Join a delivery robot's screen housing to the top of its front column. Datum is the centre of the column's flat end, which is 192 x 40 mm and has four M6 threads, 132 mm apart across and 18 along. The screen's centre lies 106 mm up and 22 forward, and its face leans back 23 degrees.

The housing rests on four bosses, 248 x 100 mm apart about the screen's centre and 15 mm behind its face, with 2.9 mm tapping screws from behind. A computer board mounts behind on M3 standoffs, 92 x 52 mm apart, centred 2 mm lower than the screen. Cables rise from the column's middle, and the screen's flat-cable socket, 38 mm above its centre, must be open to two fingers from behind. The column screws go in from above. Someone may push the head's top edge rearward with 150 N, 193 mm above the column's end. Build rate: 1,500 a year.

All the faces lie square across the robot, so one sheet with two folds links them: a foot on the column, a short neck leaning forward, and a plate parallel to the screen. I cut it by laser from 3 mm S355, fold it and zinc plate it.

The push makes 150 N x 0.193 m = 29 N m. Where the foot meets the neck it is 160 mm wide, which gives 29 N m / 240 mm³ = 121 MPa. The foot is notched 100 mm wide for the cables, and the two ears beside the notch see roughly 190 MPa. That suits S355; S235 would have little left.

The plate measures 262 x 132 mm. Two slots, 14 mm wide, let a long driver reach the column screws. A notch 64 mm wide, open at the top, leaves the screen's socket free to two fingers. The computer's M3 threads are tapped in the sheet.

CAD program (build123d, mm):

```python
"""Head bracket. Stands on the column's end, and carries the bezel and the display computer.
The origin is the centre of the screen's face, not the column's end: x across, y up the screen, z out of it."""

from build123d import *

CLEAR = {3: 3.4, 4: 4.5, 5: 5.5, 6: 6.6, 10: 10.5}  # clearance holes
SIDES = (1, -1)  # left, right
ENDS = (-1, 1)  # front, rear
TRAY_L = 424
SHIM_T = 1
COLUMN_D = 40
COLUMN_FACE = TRAY_L / 2 + SHIM_T
COLUMN_Y = COLUMN_FACE + COLUMN_D / 2
FRONT_TOP = 1045
PORTS = (132, 18)
HEAD_LEAN = 23
HEAD = Location((0, -COLUMN_Y - 22, 1151), (90 - HEAD_LEAN, 0, 0))
BRACKET_T, BRACKET_DEPTH, BRACKET_BOLTS = 3, 15, (248, 100)
COMPUTER_BOLTS = (92, 52)
COMPUTER_V = -2
CABLE_WINDOW = (64, 26)


def grid(width, length, x=0, y=0):
    """The four corners of a bolt pattern, the front pair first."""
    return [(x + s * width / 2, y + e * length / 2) for e in ENDS for s in SIDES]


COMPUTER_HOLES = grid(*COMPUTER_BOLTS, y=COMPUTER_V)


def folded(points, t):
    """Section of a sheet t thick that is folded along this middle line, with an inside radius of t."""
    with BuildSketch() as section:
        with BuildLine():
            FilletPolyline(*points, radius=1.5 * t)
        trace(line_width=t)
    return section.sketch


def holes(points, d):
    """Round holes, as a sketch to cut with."""
    with BuildSketch() as pattern:
        with Locations(*points):
            Circle(d / 2)
    return pattern.sketch


def behind(depth):
    """A plane this far behind the screen's face, looking backward."""
    return Plane(origin=(0, 0, -depth), x_dir=(-1, 0, 0), z_dir=(0, 0, -1))


t, middle = BRACKET_T, -BRACKET_DEPTH - BRACKET_T / 2
foot = HEAD.inverse() * Pos(0, -COLUMN_Y, FRONT_TOP)
line = [tuple((foot * Pos(0, y, t / 2)).position)[1:] for y in (16, -18.5)] + [(-74, middle), (0, middle)]
with BuildPart() as bracket:
    extrude(Plane.YZ * folded(line, t), PORTS[0] / 2 + 14, both=True)
    with BuildSketch(behind(BRACKET_DEPTH)):
        RectangleRounded(BRACKET_BOLTS[0] + 14, BRACKET_BOLTS[1] + 32, 6)
    extrude(amount=t)
    with BuildSketch(behind(BRACKET_DEPTH)):
        add(holes(grid(*BRACKET_BOLTS), CLEAR[3]))
        add(holes(COMPUTER_HOLES, 3))
        with Locations(*[(s * PORTS[0] / 2, 17) for s in SIDES]):  # the driver reaches the foot's screws through these
            SlotOverall(86, 14, rotation=90)
        with Locations((0, CABLE_WINDOW[1])):
            RectangleRounded(CABLE_WINDOW[0], BRACKET_BOLTS[1], 4, align=(Align.CENTER, Align.MIN))
    extrude(amount=t, mode=Mode.SUBTRACT)
    with BuildSketch(Plane(foot)):  # the harnesses rise here
        with Locations((0, 16)):
            RectangleRounded(100, 30, 4)
        add(holes(grid(*PORTS), CLEAR[6]))
    extrude(amount=t + 1, both=True, mode=Mode.SUBTRACT)

result = bracket.part
```
